- Carries charging current from a contact strip outside a robot's plastic skirt to a cable tag inside. It also takes the clamping force of the strip's screw, so that none of it rests on plastic.
- Datum: the strip's back face, which lies on the skirt's outer face.
- Skirt wall: 2.9 mm thick at two places and 3.15 mm at the other two, with 6.5 mm holes. These are the thicknesses at the holes' middles; the inner face leans by 0.5°, which adds 0.04 mm at 5 mm from there.
- Screw: M3, through the strip and this part. Behind it follow a 7 mm ring tag (on half of them), a spring washer and a nut.
- Current: up to 7.5 A, limited by a fuse.
- Clamping force: about 1 kN.
- Damp air with traces of disinfectant.
- Yearly need: 1,200, all alike.

Plastic creeps under a screw, and a contact that loosens gets hot. So the metal has to be longer than the wall is thick. The shank is 3.4 mm long, which beats the thickest wall by 0.25 mm and the thinnest by 0.5 mm. A shank of 3.2 mm is too little: the wall's lean leaves it only 0.01 mm at the flange's edge, and a moulded wall varies by about 0.1 mm, so the flange can press on plastic. With 3.4 mm, and 4.9 mm for the whole piece, the skirt is held with 0.2 to 0.5 mm of play, a wall 0.1 mm too thick still leaves 0.1 mm, and the screw clamps metal only.

The shank is 6 mm across in the 6.5 mm hole, with a 3.4 mm bore for the M3 screw. That leaves 19 mm² of brass, or 52 MPa under 1 kN.

Inside, a flange 10 mm across and 1.5 mm thick laps the hole and gives the 7 mm tag a full seat.

Brass C360 conducts well and turns easily: the piece is turned, drilled and parted off in one chucking. Nickel plating keeps the contact faces from tarnishing.

CAD program (CadQuery, mm):

```python
"""Contact bush. Takes the charging current and the screw's force through the skirt"""

import cadquery as cq

CLEAR = {3: 3.4, 4: 4.5, 5: 5.5, 6: 6.6}
CONTACT_D = 6
CONTACT_L = 3.4  # the skirt is up to 3.19 thick at the flange's edge, and its moulding varies by 0.1
CONTACT_FLANGE = 10
CONTACT_H = 4.9


result = (
    cq.Workplane("XY")
    .circle(CONTACT_D / 2)
    .extrude(CONTACT_L)
    .faces(">Z")
    .workplane()
    .circle(CONTACT_FLANGE / 2)
    .extrude(CONTACT_H - CONTACT_L)
    .faces(">Z")
    .workplane()
    .hole(CLEAR[3])
)
```
